The job is to grip the end of a crawler's tether so that its aramid strands, and not the copper, take a pull of 2,900 N. The tether is 7 mm over its sheath, and carries on unbroken through the grip to a plug.

The grip sits in a steel eye. The eye has a socket 14.1 mm across and 17 mm deep, open downward. Its floor has a 7.6 mm hole, through which the tether leaves upward, toward the winch. The pull therefore draws the grip against the floor. Below the eye the grip hangs between two 5 mm steel stays, welded to the eye's sides, which draw together downward: 38 mm below the socket's floor 14.5 mm is left between them, and at 40 mm only 14.1 mm.

We can get a filled epoxy for rope ends that bears 100 MPa in compression. The place is wet, and 150 a year are needed.

Clamping the sheath would only strip it off, so the strands themselves must be held. They are spread inside a tapered bore and cast in epoxy; the harder the tether pulls, the tighter the plug wedges.

The bore widens from 7.6 to 12.4 mm over 32 mm, away from the pull. The resin's ring there has π/4 × (12.4² − 7.6²) = 75 mm², so 2,900 N presses it with 38 MPa against the 100 it can bear. Above the taper a straight neck, 6 mm long and 7.6 mm wide, leads the tether out in line with the hole in the floor.

The outside is a plain 14 mm cylinder, 38 mm long, of which 21 mm stand out below the eye. Its lower end clears the stays by just under 0.3 mm a side, so it can't grow by more than 2 mm. Its end face, less its chamfers, bears on the socket's floor at about 33 MPa. The wall is thinnest at the mouth, 0.8 mm. Reckoned without friction, like the 38 MPa, the resin stretches it there with 38 × 12.4 / (2 × 0.8) = 295 MPa. Annealed 316 yields from 205 MPa, so I turn the cone from cold-drawn 316 bar with a proof stress of at least 350 MPa, and bore the taper in the same chucking as the outside. This stainless steel resists sewage and can be welded into the eye; the weld softens it only there, where the wall is over 2 mm thick and the same sum gives 38 × 9.3 / (2 × 2.4) = 74 MPa.

The model, in CadQuery:

```python
"""Tether cone, its mouth down, of cold-drawn 316 with a proof stress of at least 350 MPa. z = 0 lies 3 mm below the socket's floor, on which the end face at z = 3 bears."""

import cadquery as cq

CONE_D, CONE_TOP, CONE_NECK_L, CONE_L, CONE_MOUTH = 14, 3, 6, 32, 12.4  # the aramid is broomed out in epoxy, which wedges in the cone
ROD_D = 10
ROD_WALL = 1.2
TETHER_WAY = ROD_D - 2 * ROD_WALL

CONE_THROAT = CONE_TOP - CONE_NECK_L
CONE_END = CONE_THROAT - CONE_L
END_CHAMFER, TOP_CHAMFER = 0.2, 0.3

# half section as (radius, z) corners
CONE = [
    (CONE_MOUTH / 2, CONE_END),
    (CONE_D / 2 - END_CHAMFER, CONE_END),
    (CONE_D / 2, CONE_END + END_CHAMFER),
    (CONE_D / 2, CONE_TOP - TOP_CHAMFER),
    (CONE_D / 2 - TOP_CHAMFER, CONE_TOP),
    (TETHER_WAY / 2 + TOP_CHAMFER, CONE_TOP),
    (TETHER_WAY / 2, CONE_TOP - TOP_CHAMFER),
    (TETHER_WAY / 2, CONE_THROAT),
]

result = cq.Workplane("XZ").polyline(CONE).close().revolve(360, (0, 0, 0), (0, 1, 0))
```
